Every leg of the locker ends in an open steel tube, 25 mm outside and 22 inside, cut square. A bought swivel castor has to be screwed in there, and the operator must be able to replace it with a spanner. The castor has an M10 stem, 15 mm long, and a flat top 36 mm across around it. The floor is 70 mm below that top, and the wheel's axle trails 22 mm behind the stem's axis.

We need the piece between tube and castor. It stays in the leg for good and may be welded, as the whole frame is welded and coated afterwards.

Loads are 450 N upward when the locker stands unevenly, and about 100 N sideways at the floor. 800 a year.

An M10 stem finds no hold in a 22 mm bore, so the thread gets a solid plug. It is turned from S235 bar, which welds well to the leg.

The body is 21.7 mm across, 0.15 mm clear all round in the tube, and 15 mm long with a 1 mm chamfer to start it. Below it a 3 mm lip of 25 mm rests on the tube's end. The upward load therefore goes from the castor's top through the lip into the tube, and the weld at the lip has to keep the plug in and take the bending.

The M10 thread runs through all 18 mm, so the 15 mm stem engages fully and cannot bottom before the castor's top is tight. Around it 5.8 mm of steel remain. The side load makes 100 N × 70 mm = 7 N m, and the upward load, 22 mm off the axis, another 450 N × 22 mm = 9.9 N m. With the wheel turned so that they add, that is 17 N m. A weld all round the lip, only 1 mm deep, has a section modulus of 435 mm³ and sees 39 N/mm², far below the 235 N/mm² at which the steel yields.

The model, in build123d:

```python
"""Castor plug."""

from build123d import *

TUBE = 25
TUBE_WALL = 1.5
PLUG_LIP = 3
ORIGIN = [(0, 0)]


def boss(d, start, end, spots=ORIGIN, axis="z", mode=Mode.ADD):
    """Cylinders along an axis; a spot gives the other two coordinates, in the order x, y, z."""
    middle = (start + end) / 2
    place = {"x": lambda a, b: Location((middle, a, b), (0, 90, 0)), "y": lambda a, b: Location((a, middle, b), (90, 0, 0)), "z": lambda a, b: Location((a, b, middle))}[axis]
    with Locations(*[place(*spot) for spot in spots]):
        Cylinder(d / 2, abs(end - start), mode=mode)


def hole(d, start, end, spots=ORIGIN, axis="z"):
    boss(d, start, end, spots, axis, Mode.SUBTRACT)


def outline(*corners):
    """A polygon; a corner with a third number is rounded to that radius."""
    if sum(a[0] * b[1] - a[1] * b[0] for a, b in zip(corners, corners[1:] + corners[:1])) < 0:
        corners = corners[::-1]
    with BuildSketch() as shape:
        Polygon(*[c[:2] for c in corners], align=None)
        for c in corners:
            if len(c) > 2 and c[2]:
                fillet(shape.vertices().sort_by_distance((*c[:2], 0))[0], c[2])
    return shape.sketch


def turned(profile):
    """Revolves (radius, z) corners about z."""
    revolve(Plane.XZ * outline(*profile), Axis.Z)


def solid_round(profile):
    """The same, closed to the axis at both ends."""
    turned([(0, profile[0][1]), *profile, (0, profile[-1][1])])


PLUG_R = TUBE / 2 - TUBE_WALL - 0.15
PLUG_PROFILE = [(PLUG_R - 1, 15), (PLUG_R, 14), (PLUG_R, 0), (TUBE / 2, 0), (TUBE / 2, -PLUG_LIP)]

with BuildPart() as plug:
    solid_round(PLUG_PROFILE)
    hole(10, -PLUG_LIP, TUBE)  # M10 for the castor's stem

result = plug.part
```
